The end of a stored steel column needs a push-on cover that cushions it and shields a finger plug. From the fitting's end face as datum, the plug's head, 11 mm across, stands 8 mm outward. Inward, a 12.7 mm hexagon with corners trimmed to 14.4 mm runs for 10 mm; after a 4 mm gap comes a nut, 14.3 mm across flats and 16 mm over corners, whose edge should be covered too. The covered column slides into a tube of 21.8 mm bore, with 14.5 mm of length beyond the datum. Pull-off by hand should take 10 to 60 N, and 10,000 are needed a year.

Holding by stretch needs no extra features on the steel, so the cap is a soft cup in TPE of 85 Shore A. Its round bore is 13.9 mm at the hexagon's inner end and 13.7 mm at the outer end, 0.5 to 0.7 mm under the corners. I estimate a 15 N pull, to be tested. Over the flats the round bore leaves gaps that let air out as the cap goes on.

Toward the mouth the bore widens to 15.6 mm, and the lip reaches 0.6 mm over the nut, which covers the gap between nut and fitting. The floor is 1.2 mm thick and clears the plug by 0.2 mm.

It is injection moulded, parted and gated at the lip. Inside and outside share a 0.55° draft, so the wall over the hexagon stays at 1.7 mm. At 17.4 mm across and 24 mm long, it slides freely into the tube.

The part in CadQuery (millimetres):

```python
"""End cap. The fitting's end face, the brief's datum, is at z = 13, and +z points outward."""

from math import radians, tan
import cadquery as cq

HEX_FROM = 3
PORT_FACE = 13
NUT_FRONT = -1
PLUG_TOP = PORT_FACE + 8
CAP_D, CAP_MOUTH, CAP_TOP, CAP_EDGE_R, CAP_LIP_R = 17.4, -1.6, 22.4, 0.7, 0.3
CAP_MOUTH_BORE, CAP_BORE, CAP_FLOOR = 15.6, 13.9, PLUG_TOP + 0.2
CAP_DRAFT = tan(radians(0.55))


def half_section(*points):
    """A half section about Z, from (diameter, z) corners."""
    return cq.Workplane("XZ").polyline([(d / 2, z) for d, z in points]).close()


def drafted(d, start, z):
    return d - 2 * (z - start) * CAP_DRAFT, z


cap = half_section(
    (0, CAP_TOP), drafted(CAP_D, CAP_MOUTH, CAP_TOP), (CAP_D, CAP_MOUTH), (CAP_MOUTH_BORE, CAP_MOUTH),
    drafted(CAP_MOUTH_BORE, CAP_MOUTH, NUT_FRONT), (CAP_BORE, HEX_FROM),
    drafted(CAP_BORE, HEX_FROM, CAP_FLOOR), (0, CAP_FLOOR),
).revolve(360, (0, 0, 0), (0, 1, 0))
cap = cap.faces(">Z").edges().fillet(CAP_EDGE_R)
cap = cap.faces("|Z and (not >Z)").edges().fillet(CAP_LIP_R)

result = cap
```
